We need the load-bearing sheet that lies under the pad of an ironing board. Measure from the board's centreline.

It rests on a flat-topped steel loop, 6 mm wide and 1,049 × 299 mm outside. The loop has heel corners of 54.5 mm radius and a nose of 91.5 mm radius. Its sides taper at 13.5° each, through shoulders of 299.5 mm radius. Its top edges are rounded by 1 mm. Level with the loop, two steel flanges run lengthwise, 65 to 75 mm either side of the centreline. The sheet is fixed to loop and flanges for good.

A 4 mm foam pad and a cloth lie on top. An iron with a 230 × 120 mm sole presses with up to 200 N, and its steam must escape downward. Keep it light. Quantity: 150,000 a year.

Steam has to pass and mass counts, so the sheet is mostly holes: 0.5 mm S355 with diamond openings, pierced and blanked in one die, then powder coated after welding.

The diamonds repeat every 47 mm across and 22 mm along. That puts a column of strand crossings 70.5 mm from the centreline, on the middle of each flange, where spot welds need solid metal. Between the flanges the sheet spans 130 mm, so the strands there are 6 mm wide. Outside them the span to the loop is about half that, and 3 mm strands save weight.

The outline stays 1 mm inside the loop's outer edge, so it lies on the flat and not on the rounding. A plain border at least 6.5 mm wide follows the edge and gives a continuous strip to weld to the loop. Openings that would cut into the border are halved or left out.

CAD program (FreeCAD, mm):

```python
"""Deck."""

from math import cos, hypot, radians, sin
import FreeCAD as App
import Part
from FreeCAD import Vector

LENGTH, WIDTH = 1050, 300
HEEL_R, SHOULDER_R, NOSE_R, TAPER = 55, 300, 92, 13.5
DECK_T, DECK_INSET, DECK_BORDER = 0.5, 1.5, 8
MESH_X, MESH_Y = 47, 22
STRAND, OUTER_STRAND = 6, 3  # wide from rail to rail, where a row of crossings lies on each flange for the spot welds
RAIL_X = 75
HEEL_C = (WIDTH / 2 - HEEL_R, LENGTH / 2 - HEEL_R)
NOSE_C = (0, NOSE_R - LENGTH / 2)
SHOULDER_C = (WIDTH / 2 - SHOULDER_R,
              NOSE_C[1] + ((WIDTH / 2 - SHOULDER_R) * cos(radians(TAPER)) + SHOULDER_R - NOSE_R) / sin(radians(TAPER)))


def outline(inset):
    """The top's edge, so far inside the cover."""
    def arc(center, radius, *angles):
        return [Vector(center[0] + (radius - inset) * cos(radians(angle)),
                       center[1] + (radius - inset) * sin(radians(angle)), 0) for angle in angles]

    heel = arc(HEEL_C, HEEL_R, 90, 45, 0)
    shoulder = arc(SHOULDER_C, SHOULDER_R, 0, -TAPER / 2, -TAPER)
    nose = arc(NOSE_C, NOSE_R, -TAPER, -90, TAPER - 180)
    left_heel = [Vector(-p.x, p.y, 0) for p in reversed(heel)]
    left_shoulder = [Vector(-p.x, p.y, 0) for p in reversed(shoulder)]
    arcs = [heel, shoulder, nose, left_shoulder, left_heel]
    edges = []
    for points, following in zip(arcs, arcs[1:] + arcs[:1]):
        edges.append(Part.Arc(*points).toShape())
        edges.append(Part.LineSegment(points[-1], following[0]).toShape())
    return Part.Wire(edges)


def diamonds():
    """The corners of each opening of the deck; along the border they are halved."""
    columns, rows, cells = WIDTH // MESH_X, LENGTH // MESH_Y, []
    field = Part.Face(outline(DECK_BORDER))
    for x, y in [(i * MESH_X / 2, j * MESH_Y / 2) for i in range(-columns, columns + 1) for j in range(-rows, rows + 1) if (i + j) % 2 == 0]:
        shrink = 1 - (STRAND if abs(x) < RAIL_X else OUTER_STRAND) * hypot(MESH_X, MESH_Y) / (MESH_X * MESH_Y)
        a, b = shrink * MESH_X / 2, shrink * MESH_Y / 2
        cells.append([corner for corner in (Vector(x + a, y, 0), Vector(x, y + b, 0), Vector(x - a, y, 0), Vector(x, y - b, 0))
                      if field.distToShape(Part.Vertex(corner))[0] < 1e-6])
    return [cell for cell in cells if len(cell) > 2]


openings = [Part.makePolygon(cell + cell[:1]) for cell in diamonds()]
mesh = Part.makeFace([outline(DECK_INSET)] + openings, "Part::FaceMakerBullseye")
result = mesh.extrude(Vector(0, 0, DECK_T))

Part.show(result)
```
